Two supply leads enter a robot's base through this part. It closes a window in the rear panel and comes off together with the leads. Datum: a point on the panel, x right, y up.

- Window: 52 x 55 mm, corners R6, centred at (−1, 0)
- Panel threads: M3 at (29, 30) and (−29, −30)
- Two brass cable glands M20 x 1.5, thread 8 mm long, 26 mm across flats, at (11.5, ±16)
- Plug bracket behind: M3 threads at x −20, y −13.5, 3 and 19.5
- The glands must be earthed through this part; the earth lead is screwed to the plug bracket, which is zinc-plated steel
- Room: 39 mm up and down, 48 mm sideways
- Leads get tugged and stepped on
- Yearly: 2,000

Earthing the glands decides the surface: bare metal. Aluminium 5052 can stay uncoated in a dry factory, where plain steel would rust.

The plate is 5 mm thick, so the glands screw straight into it with more than three turns of thread. No lock nuts are needed behind, where the plugs sit.

At 68 x 70 mm it laps the window by at least 7 mm on every side. Two corners carry the panel screws. The other two are cut off by 11 mm and still cover the window's corners by about 5 mm. Five Ø3.4 holes serve the panel and the plug bracket, so two screws release the whole set. The outline is laser cut, then the M20 threads are tapped.

CAD program (OpenSCAD, mm):

```openscad
// Gland plate. The brief's datum is at x 0, y 44; z = 0 lies on the panel and z points outward.

$fn = 96;

CLEAR = 3.4;  // M3 clearance

GLAND_PLATE_AT = [0, 44];
GLAND_PLATE_W = 68;
GLAND_PLATE_H = 70;
GLAND_PLATE_T = 5;
GLAND_PLATE_CHAMFER = 11;
GLAND_PLATE_R = 4;
GLAND_P = 11.5;
GLAND_THREAD = 20;
GLANDS = [[GLAND_P, 60], [GLAND_P, 28]];
GLAND_PLATE_SCREWS = [for (p = [[29, 30], [-29, -30]]) GLAND_PLATE_AT + p];
PLUG_BRACKET_SCREWS = [for (k = [-1, 0, 1]) [-20, 47 + 16.5 * k]];

module holes(points, d) {
    for (p = points)
        translate(p)
            circle(d = d);
}

module plan() {
    x = GLAND_PLATE_W / 2;
    y = GLAND_PLATE_H / 2;
    c = GLAND_PLATE_CHAMFER;

    translate(GLAND_PLATE_AT)
        offset(r = GLAND_PLATE_R)
            offset(delta = -GLAND_PLATE_R)
                polygon([
                    [-x, -y], [x - c, -y], [x, -y + c],
                    [x, y], [-x + c, y], [-x, y - c]
                ]);
}

linear_extrude(GLAND_PLATE_T)
    difference() {
        plan();
        holes(GLANDS, GLAND_THREAD);
        holes(concat(GLAND_PLATE_SCREWS, PLUG_BRACKET_SCREWS), CLEAR);
    }
```
